Backbone inside a massage head. Datum: head axis; z toward the skin, y toward the arm, mm.
- Arm's lug: end face at y = 38, z 27 to 57. M5 screws at x ±16, z 33 and 51; two 6 dowels at x ±16, z 42; a 13 cable way at z 47.
- Applicator's coupling: seats at z = 84. M4 screws at x ±16, y ±15; 6.7 pegs at (-18.4, 6.7) and (18.4, -6.7); cables on the axis through a 10 bush.
- Circuit board: M3 spacers at x ±19, z -65 and 17.
- RF transformer: 24 x 30, glued to the foot's inner face at x ±12, y -37 to -7.
- Shell: screws at x ±12, z -82.
- Room: 99 bore, from z = -97.
- Load at z = 120: 80 N along the axis, 40 N sideways.
- 200 a year.

Two mounting faces stand square to each other, so one bent strip joins them: 48 mm wide and 5 mm thick, with an upright and a 76 mm foot. Alloy 5052-H32 bends without cracking at a 6 mm inside radius.

The critical section is the lower row of lug screws, where the load passes into the lug and the holes leave 26 mm of width. The moment there is 80 x 35.5 + 40 x 69 = 5,600 N mm, and 5,600 / 110 = 51 MPa. The alloy yields near 190.

Five millimetres also holds the M3 and M4 threads, so board and coupling need no nuts. One dowel has a round hole and the other a 6 x 8 slot that points at it. That fixes the angle without fighting over the spacing. The foot's two 7 mm holes take the coupling's pegs. Threads, dowel hole and foot holes are made in a jig after bending, so the bend's error doesn't shift them.

CAD program (FreeCAD, mm):

```python
"""Head spine, drawn with its upright flat: y here is the brief's z, and z here runs from the lug's end face away from the arm (the brief's y = 38 - z)."""

import math
import FreeCAD as App
import Part
from FreeCAD import Vector

CLEAR = {2.5: 2.9, 3: 3.4, 4: 4.5, 5: 5.5, 6: 6.6, 8: 9, 12: 13}
DOWEL_SLOT_L = 8  # the second of two dowels stands in a slot that points at the first
LUG_Z = (27, 57)
LUG_END = 92
LUG_SCREWS = (32, 18)
LUG_WAY_Z = 47
LUG_WAY_D = 13
LUG_DOWEL = (6, 16)
HEAD_OFFSET = 130
BAND_Z = (84, 97)
HALF_SCREW = (12, -82)
PEG_D = 7
SPINE_W, SPINE_T, SPINE_TOP, SPINE_FOOT, FOOT_SCREWS = 48, 5, -90, -38, (32, 30)
HEAD_BOARD_Z = -24
HEAD_BOARD_SCREWS = (38, 82)
RF_PIN_PCD = 39.2
RF_PIN_ANGLE = 160


def circle_of(pcd, count, start=0):
    """Points on a pitch circle."""
    turns = [math.radians(start + 360 * k / count) for k in range(count)]
    return [(pcd / 2 * math.cos(t), pcd / 2 * math.sin(t)) for t in turns]


def corners_of(width, height, x=0, y=0):
    return [(x + i * width / 2, y + j * height / 2) for i, j in ((-1, -1), (1, -1), (1, 1), (-1, 1))]


def line(a, b):
    return Part.LineSegment(a, b).toShape()


def arc(a, b, c):
    return Part.Arc(a, b, c).toShape()


def dowel_slot(x, y):
    """The slot for the second of two dowels that lie along x."""
    r = LUG_DOWEL[0] / 2
    a = DOWEL_SLOT_L / 2 - r
    p1, p2 = Vector(x - a, y - r, 0), Vector(x + a, y - r, 0)
    p3, p4 = Vector(x + a, y + r, 0), Vector(x - a, y + r, 0)
    wire = Part.Wire([
        line(p1, p2),
        arc(p2, Vector(x + a + r, y, 0), p3),
        line(p3, p4),
        arc(p4, Vector(x - a - r, y, 0), p1),
    ])
    return Part.Face(wire).extrude(Vector(0, 0, SPINE_T))


def upright_holes(d, points):
    """Through holes in the upright."""
    return [Part.makeCylinder(d / 2, SPINE_T, Vector(x, y, 0)) for x, y in points]


def foot_holes(d, points):
    """Through holes in the foot, from points about the head's axis."""
    return [Part.makeCylinder(d / 2, SPINE_T, Vector(x, BAND_Z[0], SPINE_Y - y), Vector(0, -1, 0)) for x, y in points]


LUG_DOWELS = circle_of(LUG_SCREWS[0], 2)  # two dowels stand out of the lug into the spine
SPINE_Y = HEAD_OFFSET - LUG_END
RF_PINS = circle_of(RF_PIN_PCD, 2, RF_PIN_ANGLE)
HALF_SCREWS = [(side * HALF_SCREW[0], HALF_SCREW[1]) for side in (1, -1)]
FOOT_POINTS = corners_of(*FOOT_SCREWS)

# Side profile of the folded sheet
inner = SPINE_T + 1
outer = inner + SPINE_T
bend_y = BAND_Z[0] - outer
foot_end = SPINE_Y - SPINE_FOOT
s = math.sqrt(0.5)


def at(y, z):
    return Vector(-SPINE_W / 2, y, z)


profile = Part.Wire([
    line(at(SPINE_TOP, 0), at(bend_y, 0)),
    arc(at(bend_y, 0), at(bend_y + outer * s, outer - outer * s), at(BAND_Z[0], outer)),
    line(at(BAND_Z[0], outer), at(BAND_Z[0], foot_end)),
    line(at(BAND_Z[0], foot_end), at(BAND_Z[0] - SPINE_T, foot_end)),
    line(at(BAND_Z[0] - SPINE_T, foot_end), at(BAND_Z[0] - SPINE_T, outer)),
    arc(at(BAND_Z[0] - SPINE_T, outer), at(bend_y + inner * s, outer - inner * s), at(bend_y, SPINE_T)),
    line(at(bend_y, SPINE_T), at(SPINE_TOP, SPINE_T)),
    line(at(SPINE_TOP, SPINE_T), at(SPINE_TOP, 0)),
])
spine = Part.Face(profile).extrude(Vector(SPINE_W, 0, 0))

# Round the corners at both ends of the sheet
corners = [e for e in spine.Edges
           if abs(e.Length - SPINE_T) < 1e-4
           and abs(abs(e.CenterOfMass.x) - SPINE_W / 2) < 1e-4
           and (abs(e.CenterOfMass.y - SPINE_TOP) < 1e-4 or abs(e.CenterOfMass.z - foot_end) < 1e-4)]
spine = spine.makeFillet(5, corners)

lug_mid = sum(LUG_Z) / 2
holes = upright_holes(CLEAR[5], corners_of(*LUG_SCREWS, 0, lug_mid))
holes += upright_holes(LUG_WAY_D + 0.3, [(0, LUG_WAY_Z)])
holes += upright_holes(3, corners_of(*HEAD_BOARD_SCREWS, 0, HEAD_BOARD_Z))  # tapped M3
holes += upright_holes(CLEAR[3], HALF_SCREWS)
holes += upright_holes(LUG_DOWEL[0], [(LUG_DOWELS[0][0], lug_mid)])
holes.append(dowel_slot(LUG_DOWELS[1][0], lug_mid))
holes += foot_holes(4, FOOT_POINTS)  # tapped M4
holes += foot_holes(10, [(0, 0)])
holes += foot_holes(PEG_D, RF_PINS)

result = spine.cut(holes).removeSplitter()
Part.show(result)
```
